A weeder's tool carriage runs on size 25 profile rails, which need a straighter seat than a welded beam offers. This part sits between the beam and one rail.

- Beneath it: a 6 mm steel flange, welded to the beam and out of true by up to a millimetre or so.
- Above it: a rail 940 mm long and 23 mm wide, held by 16 M6 screws at 60 mm pitch, which reach 7 mm below the rail.
- The rail's foot must lie 8 mm above the flange, and four such seats on one beam must be parallel.
- Soil drag pushes the lower rail to the rear with up to 4.7 kN, through two sliding blocks. It pushes the upper rail forward with up to 3.5 kN, also through two blocks.
- There is no access from below.
- Needed: 240 a year.

Accuracy can only come after welding, so the pad is a blank with metal to spare. It is sawn from 35 × 10 flat bar in S235 and welded to the flange. Then the large mill cuts all four seats of a beam parallel to 0.03 mm.

The cut is 2 mm deep, which leaves the 8 mm that the rail's height asks for. It stops 6 mm short of the rear edge. The shoulder left there sets the rail straight, and takes the rearward push directly instead of leaving it to the screws' friction. On the upper rail the push is forward, away from the shoulder, and friction must hold it. The four screws nearest the blocks, of class 8.8 and tightened to 10 N m, clamp with about 9 kN each; at a friction of 0.15 they hold 5.4 kN against the 3.5.

The 16 holes are tapped M6 through the pad, after the milling. The pad's 8 mm alone is too shallow for the screws' 7 mm: a tap that stops on the flange leaves only about 6 mm of full thread, and less where the flange stands high. So each hole must be drilled 11 mm deep from the seat, 3 mm of it into the flange, and tapped 9 mm deep. The screws then clamp the rail before they touch bottom, and nothing has to be reached from below.

CAD program (build123d, mm):

```python
"""Rail pad. The shoulder of its seat is the rail's datum"""

from build123d import *

SEAT_D = 2
PAD_W, PAD_T = 35, 10
RAIL_25 = dict(w=23, h=22, waist=16.6, top=40, block_w=48, block_l=84, steel=58, along=35, across=35, screw=6, sink=9, deep=8)
RAIL_PITCH = 60
SHIFT_RAIL_L = 940
STANDING, HANGING = (Align.CENTER, Align.CENTER, Align.MIN), (Align.CENTER, Align.CENTER, Align.MAX)


def grid(xs, ys):
    return [(x, y) for x in xs for y in ys]


def row(count, pitch):
    return [(k - (count - 1) / 2) * pitch for k in range(count)]


def rail_holes(length):
    return row(int((length - 16) // RAIL_PITCH) + 1, RAIL_PITCH)


def holes(plane, spots, d, depth):
    """Plain holes into the open part, from a plane whose normal points out of it."""
    with Locations(plane), Locations(*spots):
        Cylinder(d / 2, depth, align=HANGING, mode=Mode.SUBTRACT)


with BuildPart() as pad:
    Box(SHIFT_RAIL_L, PAD_W, PAD_T, align=STANDING)
    with Locations((0, -RAIL_25["w"] / 2, PAD_T)):
        Box(SHIFT_RAIL_L, PAD_W, SEAT_D, align=(Align.CENTER, Align.MIN, Align.MAX), mode=Mode.SUBTRACT)
    holes(Plane.XY.offset(PAD_T), grid(rail_holes(SHIFT_RAIL_L), [0]), 6, PAD_T)

result = pad.part
```
